Between a pool robot's flat filter and its two pump ducts, the water needs a closed way, so that the pump draws only through the filter. Heights are from the filter's top face, x and y from its centre.

- Filter: a 4 mm sponge cord seals along a rectangle of 204 × 222 mm with 8 mm corners. It needs 25 to 40% squeeze, though the filter may sink 0.5 mm.
- Ducts: both lie along y with their axis at 63.2. They start at y = ±70 with an outer radius of 29.7 mm, widen outward by 0.55° a side, and draw through slots underneath from 73 to 103.
- Shell: four bosses at x ±86, y ±72 end at 56.5 and take 3.5 mm screws from below.
- Foam floats rest at 13.5, with 19 mm holes round those bosses.
- A clogged filter is drawn up with 5 kPa, and its middle must not bow.
- Chlorinated water; 30,000 a year.

Lid, risers and screw posts all open downward, so one straight-pull ABS moulding with 2 mm walls makes them together, without slides.

The rim carries a groove 4.6 mm wide for the cord. It leaves 2.4 mm of height, a squeeze of 40%; if the filter sinks by 0.5 mm, 28% remains.

Two risers, 84 mm wide, climb from the lid to just under the ducts' axis. Their tops are cut as saddles that fit round the ducts with 0.15 mm of play. The small leak there only draws flooded water, so no seal is worth its cost.

Four towers, 16 mm across at the foot, pass through the floats' holes up to the shell's bosses, with the screws inside.

Under the lid, between the risers, four ribs end 0.6 mm above the filter. When it clogs, suction draws the filter up and the lid down. They meet on these ribs, and the two loads largely cancel.

The model, in CadQuery:

```python
"""Deck. z = 0 is the pool's floor; the filter's top face is at z = 54.5."""

import math
import cadquery as cq

WALL = 2.5
DRAFT = 1.0
FINE_DRAFT = 0.55
CLEAR_D = 3.9
SIDES, ENDS = (1, -1), (-1, 1)  # right and left; front and rear
FLOAT_X = 86
FLOAT_BOSS_Y = 72
FLOAT_TOP = 117
FLOAT_WEB = 6
FLOAT_BOTTOM = 68
BIN_X, BIN_Y, BIN_Z = 102, 111, 52  # the wall that carries the filter
PUMP_Z = 117.7  # the ducts' axis
DUCT_R = 27.2
DUCT_FOOT = 70
INLET_DROP = 3
DECK_FOOT, DECK_Z, DECK_T, DECK_RIB_X, DECK_RIB_Y = BIN_Z + WALL + 0.6, FLOAT_BOTTOM, 2, (20, 60), 66
DECK_COVE, DECK_ROUND = DECK_T / 2, 1.5  # its inside and outside corners
DECK_GROOVE = (4.6, 2.4)
BIN_CORNER = 8
RISER_X, RISER_GAP, TOWER_D = 42, 0.15, 16


def lean(height, angle=DRAFT):
    return height * math.tan(math.radians(angle))


def level(z, x=0, y=0):
    return cq.Plane((x, y, z), (1, 0, 0), (0, 0, 1))


def under(z, x=0, y=0):
    return cq.Plane((x, y, z), (1, 0, 0), (0, 0, -1))


def along(y, x=0, z=0, way=-1):
    """A plane that faces along y; its sketches are in (x, z) for way -1."""
    return cq.Plane((x, y, z), (-way, 0, 0), (0, way, 0))


def post(plane, d, height, draft=DRAFT):
    """A round boss or hole of diameter d at the plane; it narrows by the draft."""
    section = cq.Plane(plane.origin, plane.xDir, plane.yDir * -1)
    return (
        cq.Workplane(section)
        .polyline([(0, 0), (d / 2, 0), (d / 2 - lean(height, draft), height), (0, height)])
        .close()
        .revolve(360, (0, 0, 0), (0, 1, 0))
    )


def block(plane, width, depth, height, draft=DRAFT, corner=0):
    """A rib, pad or pocket of width x depth at the plane; it narrows by the draft."""
    ends = []
    for rise in (0, height):
        less = lean(rise, draft)
        end = cq.Sketch().rect(width - 2 * less, depth - 2 * less)
        if corner:
            end = end.vertices().fillet(corner - less)
        ends.append(end.moved(cq.Location((0, 0, rise))))
    return cq.Workplane(plane).placeSketch(*ends).loft(ruled=True)


def edges_at(part, z, x=math.inf, y=math.inf):
    """The edges that lie level at this height, with their middles within x and y of the centre."""

    def fits(edge):
        middle = edge.positionAt(0.5)
        is_level = all(abs(edge.positionAt(t).z - z) < 0.01 for t in (0, 0.3, 1))
        return is_level and abs(middle.x) <= x and abs(middle.y) <= y

    return part.edges().filter(fits).vals()


def four(x, y):
    return [(s * x, t * y) for s in SIDES for t in SIDES]


def bin_outline(out, z, height, draft=DRAFT):
    """A body that stands this far outside the middle of the bin's wall."""
    return block(level(z), 2 * (BIN_X + out), 2 * (BIN_Y + out), height, draft, BIN_CORNER + out)


def lid_face(body):
    return body.faces("|Z").sort(lambda f: f.Center().z)[1].val()


def deck_body(depth):
    """The deck's lid, its two risers and four towers, or what is left of them this far under the surface."""
    skirt, top = -DECK_GROOVE[0] / 2, PUMP_Z - INLET_DROP + DECK_T
    near, far = DUCT_FOOT + 0.3 - lean(top - DECK_Z), BIN_Y + skirt - 2 * DECK_T + 1.2
    body = bin_outline(skirt - depth, DECK_FOOT, DECK_Z - depth - DECK_FOOT)
    for end in ENDS:
        riser = level(DECK_Z - depth, 0, end * (near + far) / 2)
        body = body.union(
            block(riser, 2 * (RISER_X - depth), far - near - 2 * depth, top - DECK_Z, corner=4 - depth)
        )
    for x, y in four(FLOAT_X, FLOAT_BOSS_Y):
        body = body.union(
            post(level(DECK_Z - depth, x, y), TOWER_D - 2 * depth, FLOAT_TOP - FLOAT_WEB - DECK_Z)
        )
    rim, roots = (DECK_COVE, DECK_ROUND) if depth else (DECK_ROUND, DECK_COVE)
    body = body.newObject([e for wire in lid_face(body).innerWires() for e in wire.Edges()]).fillet(roots)
    body = body.newObject(lid_face(body).outerWire().Edges()).fillet(rim)
    tops = edges_at(body, top - depth) + edges_at(body, FLOAT_TOP - FLOAT_WEB - depth)
    return body.newObject(tops).fillet(rim)


def duct_saddle(end):
    plane = along(end * (DUCT_FOOT - DECK_T), 0, PUMP_Z, end)
    return post(plane, 2 * (DUCT_R + WALL + RISER_GAP), 50, -FINE_DRAFT)


def deck_groove():
    wide, deep = DECK_GROOVE[0], BIN_Z + WALL + DECK_GROOVE[1] - DECK_FOOT
    groove = bin_outline(wide / 2, DECK_FOOT, deep).cut(bin_outline(-wide / 2, DECK_FOOT, deep, -DRAFT))
    return groove.newObject(edges_at(groove, DECK_FOOT + deep)).fillet(DECK_COVE)


def make_deck():
    """It shuts on the filter and leads its water up to the ducts, so that the pump draws through the filter alone and the rest of the shell is only flooded."""
    deck = bin_outline(DECK_GROOVE[0] / 2 + 1.6, DECK_FOOT, 2 * DECK_T).union(deck_body(0))
    deck = deck.newObject(edges_at(deck, DECK_FOOT + 2 * DECK_T, BIN_X, BIN_Y)).fillet(DECK_COVE)
    deck = deck.cut(deck_body(DECK_T)).cut(deck_groove())
    for end in ENDS:
        deck = deck.cut(duct_saddle(end))
    for x in (s * x for x in DECK_RIB_X for s in SIDES):  # they hold a clogged filter down
        deck = deck.union(block(under(DECK_Z - DECK_T, x), 1.5, 2 * DECK_RIB_Y, DECK_Z - DECK_T - DECK_FOOT))
    for x, y in four(FLOAT_X, FLOAT_BOSS_Y):
        deck = deck.cut(post(under(FLOAT_TOP - FLOAT_WEB, x, y), CLEAR_D, DECK_T, -DRAFT))
    return deck


result = make_deck()
```
